Design the small gear that turns a truck's steered wheel. It meshes with a ring gear of 90 teeth, module 2.5, 20° pressure angle, 22 mm wide, at a centre distance of 135 mm. A fixed bearing ring, 240 mm across and on the ring gear's axis, lies 2 mm below the ring gear and reaches under the pinion's teeth.

It sits on a reducer shaft 20 mm in diameter with a 6 mm key 20 mm long, against a 26 mm shoulder. A 25 mm washer and an M6 screw close the shaft's end, which lies 23.5 mm from the shoulder. Gear and reducer are lowered together through an 80 mm hole.

The steering drive can put 110 N m on the ring gear in steady use and 300 N m at peak, in both directions, with frequent reversals. The mesh is greased and indoors. 200 a year.

The centre distance decides the teeth: 2 × 135 / 2.5 − 90 = 18. That is just above the 17 at which a 20° tooth starts to be undercut, so no profile shift is needed.

The peak at the pinion is 300 / 5 = 60 N m, a tooth force of 60 / 0.0225 = 2.7 kN. Over 22 mm of contact, with a form factor of 0.31, the root sees about 156 MPa. Tempered 42CrMo4 takes that with reversals and needs no hardening after hobbing.

I make it 24 wide, 1 mm more than the ring gear on each side, so a small height error costs no contact. That leaves 1 mm between the pinion and the bearing ring below it, and the washer passes 2.5 mm beside that ring. It also stands 0.5 mm past the shaft's end, so the washer clamps the gear and not the shaft. The keyway is broached under a tooth, where the rim is thickest: 6.6 mm to the root circle. The tip circle is 50 mm and passes the 80 mm hole.

CAD program (build123d, mm):

```python
"""Steering pinion."""

import math
from build123d import *

def sin(angle):
    return math.sin(math.radians(angle))


def cos(angle):
    return math.cos(math.radians(angle))


def polar(radius, angle):
    return radius * cos(angle), radius * sin(angle)


MODULE = 2.5
PINION_TEETH = 18
BACKLASH = 0.15
PINION_W, PINION_BORE, KEY_W, KEYWAY_TO = 24, 20, 6, 12.8  # DIN 6885 keyway
SEAT_LEAD = 0.6
UP = (0, 0, 1)
SIDES = (-1, 1)


def outline(*corners, plane=Plane.XY):
    """A polygon through (x, y) or, with a rounded corner, (x, y, radius)."""
    with BuildSketch(plane) as sketch:
        Polygon(*[c[:2] for c in corners], align=None)
        for x, y, radius in (c for c in corners if len(c) > 2):
            fillet(sketch.vertices().sort_by_distance((x, y, 0))[0], radius)
    return sketch.sketch


def turned(*points):
    """Half the section of a turned piece, through (diameter, z)."""
    return outline(*[(d / 2, z) for d, z in points], plane=Plane.XZ)


def tooth_outline(teeth):
    """An involute spur gear of 20 degrees, with a tooth on +x."""
    pitch_r = MODULE * teeth / 2
    base, root, tip = pitch_r * cos(20), pitch_r - 1.25 * MODULE, pitch_r + MODULE
    involute = lambda r: math.degrees(math.tan(a := math.acos(min(base / r, 1))) - a)
    half = lambda r: 90 / teeth - math.degrees(BACKLASH / 2 / pitch_r) + involute(pitch_r) - involute(r)
    radii = [max(base, root) + (tip - max(base, root)) * k / 4 for k in range(5)]
    edges = []
    for k in range(teeth):
        mid = 360 * k / teeth
        for side in SIDES:
            edges.append(Edge.make_spline([Vector(polar(r, mid + side * half(r))) for r in radii]))
            if base > root:
                edges.append(Edge.make_line(polar(root, mid + side * half(base)), polar(base, mid + side * half(base))))
        edges.append(Edge.make_three_point_arc(polar(tip, mid - half(tip)), polar(tip, mid), polar(tip, mid + half(tip))))
        edges.append(Edge.make_three_point_arc(polar(root, mid + half(root)), polar(root, mid + 180 / teeth), polar(root, mid + 360 / teeth - half(root))))
    return Face(Wire(edges))


def seat_cutter(d, length):
    """A reamed seat along z from 0, with a lead-in at each end."""
    with BuildPart() as cutter:
        revolve(turned((0, 0), (d + 2 * SEAT_LEAD, 0), (d, SEAT_LEAD), (d, length - SEAT_LEAD), (d + 2 * SEAT_LEAD, length), (0, length)), Axis.Z)
    return cutter.part


with BuildPart() as pinion:
    extrude(tooth_outline(PINION_TEETH), PINION_W, UP)
    add(seat_cutter(PINION_BORE, PINION_W), mode=Mode.SUBTRACT)
    Box(KEYWAY_TO, KEY_W, PINION_W, align=(Align.MIN, Align.CENTER, Align.MIN), mode=Mode.SUBTRACT)

result = pinion.part
```
